This is the right half of the hand grip on a cart's tiller, split on the tiller's mid-plane; the left half mates with it, and 100 a year are needed. Measured from the end of the 25 mm tiller tube, on its axis, a gas spring's 10 mm thick eye ends directly below at 46 mm and pushes or holds with up to 200 N through an 8 x 40 mm pin, and a thumb rocker pivots 24 mm ahead and 23 mm below, with a body 26 mm wide, 22 mm high and 22 mm deep behind the pivot. The spring's 28 mm tube ends 16 mm behind the eye's centre, and a 3 mm thick flange at the back of the rocker's body stands out 3 mm on each side. Self-adhesive switching strips, 10 mm wide and 4 mm thick, go round the front, one on each half with its middle 19 mm from the mid-plane, and must touch a person's body before the rocker does; the grip is used outdoors, often with wet gloves.

The shell has to hold a tube, a spring pin, a rocker and their cables in one rounded shape. With 100 a year an injection mould would not pay, and printing in PA12 makes such pockets without tools.

Two lobes, with radii of 30 and 27 mm, stand round tube and spring pin, with a waist between them. The rocker sits in the waist. Its tip is about 1.5 mm behind the upper lobe and 1.5 mm ahead of the lower, so with the 4 mm strips on both a body meets these first, while a thumb still reaches it.

The spring pin goes 20 mm into each half. Half of 200 N on 15 x 8 mm of bearing is under 1 MPa. The tube's seat is 25.3 mm wide, and one of three M5 screws passes through the tube, so the grip can't turn or pull off. Their heads seat 11 mm below the side face. Outer edges are rounded to 7 mm for the hand, and a 4 mm channel leads the strip's cable inside.

The part in build123d (millimetres):

```python
"""Right head shell. x runs along the tiller tube's axis from the tiller's hinge, so the tube ends at x = 462; z points up, and the mid-plane is y = 0, with this half toward -y."""

import math
from build123d import *

def sin(a): return math.sin(math.radians(a))


def cos(a): return math.cos(math.radians(a))


SIDES = RIGHT, LEFT = -1, 1
CLEAR = {3: 3.4, 4: 4.5, 5: 5.5, 6: 6.6, 8: 9}
TILLER_L = 468
TILLER_D = 25
STRUT_DROP = 46
STRUT_TOP = 462
PIN_D = 8
SHELL_Y = 32
LOBE_RS = (30, 27)
TUBE_END = 462
SHELL_SCREWS, ROCKER_AT = [(448, 0), (480, 14), (482, -55)], (486, -23)
BELLY_Y = 19
ON_BASE = (Align.CENTER, Align.CENTER, Align.MIN)


def outline(*corners):
    """A closed sketch through (x, y) or (x, y, radius)."""
    with BuildSketch() as sketch:
        Polygon(*[c[:2] for c in corners], align=None)
        for x, y, r in [c for c in corners if len(c) == 3]:
            fillet(sketch.vertices().sort_by_distance((x, y, 0))[0], r)
    return sketch.sketch


def circles(d, *centres):
    with BuildSketch() as sketch:
        with Locations(*centres):
            Circle(d / 2)
    return sketch.sketch


def window(x0, y0, x1, y1, r=0):
    return outline(*[(x, y, r) if r else (x, y) for x, y in ((x0, y0), (x1, y0), (x1, y1), (x0, y1))])


def hull(*discs):
    """The band round discs (x, y, r), which are listed anticlockwise."""
    with BuildSketch() as sketch:
        touch = []
        for (x0, y0, r0), (x1, y1, r1) in zip(discs, discs[1:] + discs[:1]):
            out = math.degrees(math.atan2(y1 - y0, x1 - x0) - math.acos((r0 - r1) / math.hypot(x1 - x0, y1 - y0)))
            touch += [(x0 + r0 * cos(out), y0 + r0 * sin(out)), (x1 + r1 * cos(out), y1 + r1 * sin(out))]
        Polygon(*touch, align=None)
        for x, y, r in discs:
            with Locations((x, y)):
                Circle(r)
    return sketch.sketch


def cut(plane, sketch, depth=10):
    """Takes the sketch out of the piece, to that depth on both sides of the plane."""
    extrude(plane * sketch, amount=depth, both=True, mode=Mode.SUBTRACT)


def rod(d, start, end, mode=Mode.ADD):
    way = Vector(end) - Vector(start)
    with Locations(Plane(start, z_dir=way)):
        Cylinder(d / 2, way.length, align=ON_BASE, mode=mode)


def bore(d, start, end):
    rod(d, start, end, Mode.SUBTRACT)


def hexagon(flats, z0, z1, on=Plane.XY, mode=Mode.ADD):
    extrude(on.offset(z0) * outline(*[(flats / 2 / cos(30) * cos(a), flats / 2 / cos(30) * sin(a)) for a in range(0, 360, 60)]), amount=z1 - z0, mode=mode)


def at_y(y): return Plane.XZ.offset(-y)


def pair(middle, pitch): return [middle - pitch / 2, middle + pitch / 2]


ROCKER_BODY, SHELL_SEAT, EYE_PIN_L, WAIST_R = (22, 26, 22), 21, 40, 30


def lobes(proud=0):
    """The head's outline, or a line that far outside it: two round lobes and the waist between them."""
    upper, lower = LOBE_RS[0] + WAIST_R, LOBE_RS[1] + WAIST_R
    drop = (upper ** 2 - lower ** 2 + STRUT_DROP ** 2) / (2 * STRUT_DROP)
    waists = [(x, -drop) for x in pair(TILLER_L, 2 * math.sqrt(upper ** 2 - drop ** 2))]
    with BuildSketch() as shape:
        add(outline((TILLER_L, 0), waists[0], (TILLER_L, -STRUT_DROP), waists[1]))
        add(circles(2 * (WAIST_R - proud), *waists), mode=Mode.SUBTRACT)
        add(circles(2 * (LOBE_RS[0] + proud), (TILLER_L, 0)))
        add(circles(2 * (LOBE_RS[1] + proud), (TILLER_L, -STRUT_DROP)))
    return shape.sketch


def belly_lead(side):
    """From the back of a belly strip to the rocker's side."""
    return Vector(TILLER_L + LOBE_RS[0], side * BELLY_Y, 0), Vector(ROCKER_AT[0] - 10, side * ROCKER_BODY[1] / 2, ROCKER_AT[1] + 4)


side = RIGHT

x, z = ROCKER_AT
with BuildPart() as shell:
    with BuildSketch(Plane.XZ):
        add(lobes())
    extrude(amount=SHELL_Y)
    fillet(shell.faces().sort_by(Axis.Y)[0].edges(), 7)
    bore(TILLER_D + 0.3, (TILLER_L - 50, 0, 0), (TUBE_END, 0, 0))
    bore(32, (TILLER_L - 50, 0, -STRUT_DROP), (STRUT_TOP - 14, 0, -STRUT_DROP))
    cut(at_y(0), hull((STRUT_TOP - 20, -STRUT_DROP, 10), (STRUT_TOP, -STRUT_DROP, 10)), 5.3)
    cut(at_y(0), circles(PIN_D + 0.2, (STRUT_TOP, -STRUT_DROP)), EYE_PIN_L / 2 + 0.2)
    cut(at_y(0), window(x - ROCKER_BODY[0], z - ROCKER_BODY[2] / 2 - 0.1, x + 20, z + ROCKER_BODY[2] / 2 + 0.1), ROCKER_BODY[1] / 2 + 0.1)
    cut(at_y(0), window(x - ROCKER_BODY[0], z - ROCKER_BODY[2] / 2 - 0.1, x - ROCKER_BODY[0] + 3.2, z + ROCKER_BODY[2] / 2 + 0.1), ROCKER_BODY[1] / 2 + 3.1)
    cut(at_y(0), window(TUBE_END - 12, z - 5, x - 10, 5), 4)  # way for the cable
    start, end = belly_lead(RIGHT)
    bore(4, start + (start - end) / 4, end + (end - start) / 3)
    cut(at_y(0), circles(CLEAR[5], *SHELL_SCREWS), SHELL_Y)
    for spot in SHELL_SCREWS:
        seat = Plane((spot[0], -SHELL_SEAT, spot[1]), x_dir=(1, 0, 0), z_dir=(0, -1, 0))
        if side == RIGHT:
            bore(10, seat.origin, seat.offset(SHELL_Y).origin)
        else:
            hexagon(8.3, 0, SHELL_Y, seat, Mode.SUBTRACT)
    if side == LEFT:
        mirror(about=Plane.XZ, mode=Mode.REPLACE)

result = shell.part
```
